When a vacuum pump starts on air, its first stage blows surplus gas up through a plate into an oil bath. Nothing may come back. This is the moving part of that exhaust valve. Sizes are in mm on the plate; y = 0 is the middle of the holes.
- Eight 9 holes to close, at x = 30 and 42, y = ±7 and ±21.
- A steel stop above is level from x = -14 to 8, then rises at 12°. Two washers, 12 across and 1.6 thick, at (-4, ±22), hold it off the plate.
- Gas pressure alone opens the valve, up to 640 times a minute.
- Shut, it bears up to 1 bar from above.
- Oil pipes stand behind x = -16 and screw heads beyond x = 53.
- Mineral oil with some water, up to 75 °C.
- 1,000 a year.

A rubber leaf that bends along the stop needs no hinge or spring, and light gas pressure lifts it. NBR stands mineral oil at 75 °C. The part is flat, so it is die cut from 2 mm sheet.

- **Cover:** 65 x 66 mm. It reaches 4.5 mm past the outer holes at the tip and 7.5 mm at the sides, so every hole has a sealing land.
- **Thickness:** over one hole, 1 bar presses with 0.1 x 63.6 = 6.4 N. Spread round the hole's edge that is 6.4 / (π x 9 x 2) = 0.11 MPa of shear, which the rubber bears easily.
- **Heel:** the stop stands 1.6 mm off the plate, so it squeezes the 2 mm leaf by a fifth and grips it.
- **Holes:** 12.5 mm, to go round the two washers. The screws then clamp through steel and don't work loose as the rubber settles.

The part in FreeCAD (millimetres):

```python
"""High flap."""

import FreeCAD as App
import Part
from FreeCAD import Vector

FLAP_T = 2
FLAP_HEEL = -14
FLAP_SCREW_X = -4
FLAP_TIP = 51
FLAP_HOLE = 12.5
HIGH_FLAP = (66, 44)


def pad(w, h, radius, thickness, at):
    box = Part.makeBox(w, h, thickness, at - Vector(w / 2, h / 2, 0))
    corners = [e for e in box.Edges if e.BoundBox.ZLength > thickness / 2]
    return box.makeFillet(radius, corners)


def flap_screws(flap, y=0):
    return [(FLAP_SCREW_X, y + side * flap[1] / 2) for side in (-1, 1)]


flap = HIGH_FLAP

leaf = pad(FLAP_TIP - FLAP_HEEL, flap[0], 3, FLAP_T, Vector((FLAP_TIP + FLAP_HEEL) / 2, 0, 0))
for x, y in flap_screws(flap):
    leaf = leaf.cut(Part.makeCylinder(FLAP_HOLE / 2, FLAP_T, Vector(x, y, 0)))

result = leaf
Part.show(result)
```
